Each rear caster of the jack swivels on a 51105 thrust bearing, 25 x 42 x 11 mm. Its lower race has a 25 mm bore and its upper race 26 mm. The upper race presses against a fixed hood. We need the seat that carries and centres the bearing on the wheel's fork.

The fork's crown is bent steel, 44 mm long and 46 mm wide over its legs. Only the middle 26 mm of that width is flat; on both sides it falls away in a 10 mm radius. The swivel axis is 24 mm from the crown's front edge. A bolt with a 20 mm neck runs down the axis through everything, and the seat turns round it.

The wheel's load, up to 12 kN, acts 12 mm off the axis. Height is short here, so keep the seat low. Quantity: 4,000 a year.

The bearing is 42 mm across, but the crown has only 26 mm of flat, so the race would hang over on both sides. A disc 46 mm across and 3 mm thick supports it all round. The balls run on a circle of about 33 mm, so the disc bridges less than 4 mm beyond the flat, and 3 mm keeps the height down.

A spigot of 24.95 mm centres the lower race and clears the upper one by half a millimetre all round. It is 10.5 mm high, 0.5 mm less than the bearing, so it never touches the fixed hood.

I turn it from S355, which welds well to the fork. It gets only a pilot hole at first. After welding, the 20.2 mm bore is drilled through seat and fork together, so weld distortion can't put the two holes out of line.

CAD program (OpenSCAD, mm):

```openscad
// Swivel plate. Welded on the fork; carries the thrust bearing all round, and centres it.

$fn = 96;

PLAY = 0.1;  // half of it comes off the spigot, so the lower race slips on
GAP = 0.5;  // between the spigot's end and the fixed hood
FORK_W = 46;
RACE_BORE = 25;
RACE_H = 11;
KING_D = 20;
SWIVEL_T = 3;
FORK_BORE = KING_D + 0.2;
CHAMFER = 0.5;

module plate() {
    plate_r = FORK_W / 2;
    spigot_r = (RACE_BORE - PLAY / 2) / 2;
    bore_r = FORK_BORE / 2;
    top = SWIVEL_T + RACE_H - GAP;

    rotate_extrude()
        polygon([
            [bore_r, 0],
            [plate_r - CHAMFER, 0],
            [plate_r, CHAMFER],
            [plate_r, SWIVEL_T],
            [spigot_r, SWIVEL_T],
            [spigot_r, top - CHAMFER],
            [spigot_r - CHAMFER, top],
            [bore_r, top]
        ]);
}

plate();
```
